A robot's head is a stack of flat layers. This layer keeps the circuit board 12 mm in front of the back plate, so that plugs and leads fit between them. One per robot, 300 a year.

Datum: x from the centre line, y up from a level 37 mm below the head's top edge.

- Outline, same as the neighbours', each half: top edge y 37; arc R27 from (55.5, 37) to (82.5, 10); arc R35.5 to (47, −25.5); straight to (40.5, −25.5); arc R31 about (40.5, 5.5) to (27.3, −22.5); straight to (12, −35.8); chin edge y −35.8. The last two corners are rounded 3.5.
- Two M3 screws at (±77, 9) clamp the stack with about 330 N each.
- The back plate has a window, 10 wide and 15 high, centred on (18, 24), which must stay open.
- The inside should be visible from the side.

A ring gives the board's parts the most room, and clear acrylic lets the pupils look in. It is laser cut from 12 mm sheet, so the sheet's thickness is the spacing and no face needs machining.

The wall is 5 mm all round. The window's upper edge is at y 31.5 and the wall's inner edge at 32, so a wall 1 mm thicker would cover part of it.

The screws sit only 5.5 mm inside the outline, where a 5 mm wall would be cut open by their holes. Lugs of 6.5 mm radius round each screw close the wall there and carry the clamping force, at about 3 MPa. The 3.4 mm holes are too slim for our laser in sheet this thick, so they are drilled in a jig.

CAD program (build123d, mm):

```python
"""Head spacer."""

import math
from build123d import *

M3_HOLE = 3.4
HEAD_W, HEAD_TOP, HEAD_BOTTOM = 165, 37, -25.5
TEMPLE_R, LOBE_R, LOBE_X = 27, 31, 40.5
CHEEK_R = HEAD_TOP - HEAD_BOTTOM - TEMPLE_R
CHIN_Y, CHIN_W, JAW_ANGLE = -35.8, 24, 41
EYE_AT = (43.5, 5)
HEAD_SCREW_AT = (77, 9)
FRAME_T = 12
FRAME_WALL, FRAME_LUG_R = 5, 6.5
UP = (Align.CENTER, Align.CENTER, Align.MIN)


def polar(r, degrees, centre=(0, 0)):
    return centre[0] + r * math.cos(math.radians(degrees)), centre[1] + r * math.sin(math.radians(degrees))


def both_sides(points):
    return [(side * x, y) for side in (-1, 1) for x, y in points]


HEAD_SCREWS = both_sides([HEAD_SCREW_AT])


def face_outline():
    """Two lobes, and a notch between them that touches both."""
    x, lobe = HEAD_W / 2, (LOBE_X, HEAD_BOTTOM + LOBE_R)
    notch_r = (lobe[0] ** 2 + lobe[1] ** 2 - LOBE_R ** 2) / (2 * (LOBE_R - lobe[1]))
    meet = polar(notch_r, math.degrees(math.atan2(lobe[1] + notch_r, lobe[0])), (0, -notch_r))
    with BuildSketch() as outline:
        with BuildLine():
            RadiusArc((0, 0), meet, notch_r)
            RadiusArc(meet, (LOBE_X, HEAD_BOTTOM), -LOBE_R)
            Line((LOBE_X, HEAD_BOTTOM), (x - CHEEK_R, HEAD_BOTTOM))
            RadiusArc((x - CHEEK_R, HEAD_BOTTOM), (x, HEAD_BOTTOM + CHEEK_R), -CHEEK_R)
            RadiusArc((x, HEAD_TOP - TEMPLE_R), (x - TEMPLE_R, HEAD_TOP), -TEMPLE_R)
            Polyline((x - TEMPLE_R, HEAD_TOP), (0, HEAD_TOP), (0, 0))
        make_face()
        mirror(about=Plane.YZ)
    return outline.sketch


def head_outline():
    """The face with the chin that the layers behind it have."""
    face, jaw = face_outline(), polar(LOBE_R, JAW_ANGLE, (CHIN_W / 2, CHIN_Y))
    with BuildSketch() as outline:
        add(face)
        Polygon((-CHIN_W / 2, CHIN_Y), (CHIN_W / 2, CHIN_Y), jaw, (jaw[0], EYE_AT[1]), (-jaw[0], EYE_AT[1]), (-jaw[0], jaw[1]), align=None)
        fillet([v for v in outline.vertices() if v.Y < CHIN_Y + 0.01 or CHIN_W < abs(v.X) < LOBE_X - 1], 3.5)
    return outline.sketch


def head_spacer_ring():
    outline = head_outline()
    with BuildSketch() as room:
        add(outline)
        offset(amount=-FRAME_WALL)
        with Locations(*HEAD_SCREWS):
            Circle(FRAME_LUG_R, mode=Mode.SUBTRACT)
    with BuildSketch() as ring:
        add(outline)
        add(room.sketch, mode=Mode.SUBTRACT)
    return ring.sketch


ring = head_spacer_ring()
with BuildPart() as spacer:
    extrude(ring, amount=FRAME_T, dir=(0, 0, 1))
    with Locations(*HEAD_SCREWS):
        Cylinder(M3_HOLE / 2, FRAME_T, align=UP, mode=Mode.SUBTRACT)

result = spacer.part
```
